At the front of a trailed cultivator, two nose rails take the pull of the tongue. Each rail has one of these pieces on either side, so we need 600 a year, all alike.

Take the tongue's pivot pin as datum. The rail is a box, 100 mm wide; its front end is 170 mm ahead of the pin, and its faces run from 295 to 445 mm above it. A second pin, 303 mm ahead and 505 mm above, carries a rocking yoke. Both pins are 31.75 mm in diameter, greased, and pass through the pieces on both sides of the rail. The hubs between them are 96 mm long. On the outboard side, an 80 mm square brace lands at 45 degrees, centred 70 mm ahead and 370 mm up.

Each pair takes 25 kN forward at the tongue pin and up to 15 kN at the yoke pin. Turning adds some side pull.

One flat plate can join both pins to the rail, so I cut it by laser from 12 mm S355 and weld it to the rail's side. The pair then stands 100 mm apart and leaves the 96 mm hubs 2 mm of play at each end.

Each plate takes 12.5 kN at the tongue pin. Bearing is 12,500 / (12 x 31.75) = 33 MPa. The pin hangs 295 mm below the rail, where the plate is about 260 mm deep, so bending there is only about 27 MPa. The rest is reserve for side pull, which I have not calculated.

The plate reaches forward and up as a horn for the yoke pin and tapers down to the tongue pin, with 55 mm from that hole's centre to the lower edge. Its top edge stops 15 mm below the rail's top, which leaves a ledge for the weld. The broad middle backs the whole foot of the brace. Both holes are 32.3 mm, enough play to pass a pin through two welded plates.

The horn is weakest at its neck, just ahead of the rail, so the corner under it sits low, 400 mm above the tongue pin. Each plate takes 7.5 kN at the yoke pin, and that may come square to the horn. With the corner 40 mm higher, the neck would be only 41 mm deep, 118 mm from the yoke pin, and bending would be 7,500 x 118 / (12 x 41² / 6) = 263 MPa. Against a yield of 355 MPa that is too little margin for a load that returns with every bump. At 400 mm the neck is at least 66 mm deep and 145 mm from the pin, and bending is 7,500 x 145 / (12 x 66² / 6) = 125 MPa.

The model, in OpenSCAD:

```openscad
/*
Nose plate.

y runs to the rear and z up. The tongue's pivot pin is at y = -760, z = 635, not at the origin.
*/

$fn = 96;

RAIL = [150, 100, 5];
RANK = [100, 100, 5];
PLATE = 12;
HALF = RANK[0] / 2;
BORE = 32.3;
RANK_Z = 880;
RAIL_Z = RANK_Z + HALF + RAIL[0] / 2;
RAIL_TOP = RAIL_Z + RAIL[0] / 2;
NOSE_Y = -930;
TONGUE_PIVOT = -760;
PIVOT_Z = 635;
YOKE = [-1063, 1140];

function xy(p) = [p[0], p[1]];
function unit(v) = v / norm(v);

// The arc of radius r that rounds corner p between its neighbours a and b.
function fillet(a, p, b, r) =
    let (
        u = unit(a - p),
        v = unit(b - p),
        half = acos(u * v) / 2,
        centre = p + unit(u + v) * r / sin(half),
        spoke = p + u * r / tan(half) - centre,
        start = atan2(spoke[1], spoke[0]),
        turn = sign(cross(p - a, b - p)) * (180 - 2 * half),
        steps = ceil($fn * abs(turn) / 360)
    )
    [for (i = [0 : steps])
        let (angle = start + turn * i / steps)
        centre + r * [cos(angle), sin(angle)]];

// Corners are [y, z] or [y, z, radius].
function outline(corners) =
    let (n = len(corners))
    [for (i = [0 : n - 1])
        let (
            corner = corners[i],
            before = xy(corners[(i + n - 1) % n]),
            after = xy(corners[(i + 1) % n])
        )
        each (len(corner) > 2
            ? fillet(before, xy(corner), after, corner[2])
            : [corner])];

// A flat piece, half its thickness each side of the plane. Holes are [y, z, diameter].
module plate(thick, corners, holes = []) {
    rotate([90, 0, 90])
        linear_extrude(height = thick, center = true)
            difference() {
                polygon(outline(corners));
                for (hole = holes)
                    translate(xy(hole))
                        circle(d = hole[2]);
            }
}

rear = TONGUE_PIVOT + 70;
top = RAIL_TOP - 15;
corners = [
    [rear, top],
    [NOSE_Y + 40, top, 60],
    [YOKE[0] + 20, YOKE[1] + 42, 40],
    [YOKE[0] - 45, YOKE[1] + 42, 35],
    [YOKE[0] - 45, YOKE[1] - 40, 35],
    [NOSE_Y - 30, YOKE[1] - 105, 25],  // low enough to keep the horn's neck 66 deep
    [NOSE_Y - 20, RAIL_Z - 100, 60],
    [TONGUE_PIVOT - 60, PIVOT_Z - 55, 40],
    [rear, PIVOT_Z - 55, 40],
];

plate(PLATE, corners, [[YOKE[0], YOKE[1], BORE], [TONGUE_PIVOT, PIVOT_Z, BORE]]);
```
